Here the fitter connects the gas hose to a hob. Datum: the outer face of a 3 mm steel plate on the hob's rear wall.
- Outward: a G1/2 male thread to ISO 228 for the hose's nut.
- Inward: a steel gas pipe, 16 mm outside and 14 mm inside, passes through the plate and ends 6 mm beyond its outer face.
- The nipple bears flat on the plate.
- The hose's nut is tightened with 40 N m. A second spanner must be able to take that torque, so that it doesn't reach the pipe.
- No more than 25 mm may stand out from the plate.
- Flow 190 ml/s at 20 mbar; gas-tight at 150 mbar.
- Quantity: 50,000 a year.

A spanner, a thread and a socket in line make this a piece turned from hexagon bar. Mild steel brazes to the pipe and the plate, and is zinc plated.

The hexagon is 22 mm across flats and 8 mm long, enough for an open spanner outside the plate. Its inner end has a socket of 16.1 mm, 6 mm deep, which takes all of the projecting pipe with 0.05 mm round it for the brazing metal. That leaves almost 3 mm of wall at the flats.

The thread end is 14 mm long, so the piece stands out 22 mm. A 3.15 mm relief next to the hexagon lets the threading tool run out and the hose's nut screw right up. With the 12 mm bore, that relief is the weakest section: 18.4 mm outside, about 1,000 mm³ in torsion. There 40 N m gives 40 MPa, which is low for this steel.

The part in OpenSCAD (millimetres):

```openscad
// Inlet nipple. z runs into the hob from the shoulder between thread and hexagon; the plate's outer face is at z = 8.

$fn = 96;

RAIL_D = 16;

// G1/2 male, ISO 228
G_HALF = 20.955;
G_PITCH = 1.814;
G_RELIEF = 3.15;
NIPPLE_HEX = 22;
NIPPLE_L = 14;
NIPPLE_HEAD = 8;
NIPPLE_SOCKET = 6;
NIPPLE_BORE = 12;

eps = 0.01;

// The outline of a male thread that points to -z from a shoulder at z = 0, with its root run eps into the shoulder.
function threaded_end(d, pitch, length, relief) =
    let (r = d / 2, root = d / 2 - 0.7 * pitch)
    [[root, -length], [r, 0.7 * pitch - length], [r, -relief], [root, -relief], [root, eps]];

module thread() {
    rotate_extrude()
        polygon(concat(
            [[0, -NIPPLE_L]],
            threaded_end(G_HALF, G_PITCH, NIPPLE_L, G_RELIEF),
            [[0, eps]]
        ));
}

module nipple() {
    difference() {
        union() {
            cylinder(h = NIPPLE_HEAD, d = NIPPLE_HEX / cos(30), $fn = 6);
            thread();
        }
        translate([0, 0, -NIPPLE_L - eps])
            cylinder(h = NIPPLE_L + NIPPLE_HEAD + 2 * eps, d = NIPPLE_BORE);
        translate([0, 0, NIPPLE_HEAD - NIPPLE_SOCKET])
            cylinder(h = NIPPLE_SOCKET + eps, d = RAIL_D + 0.1);
    }
}

nipple();
```
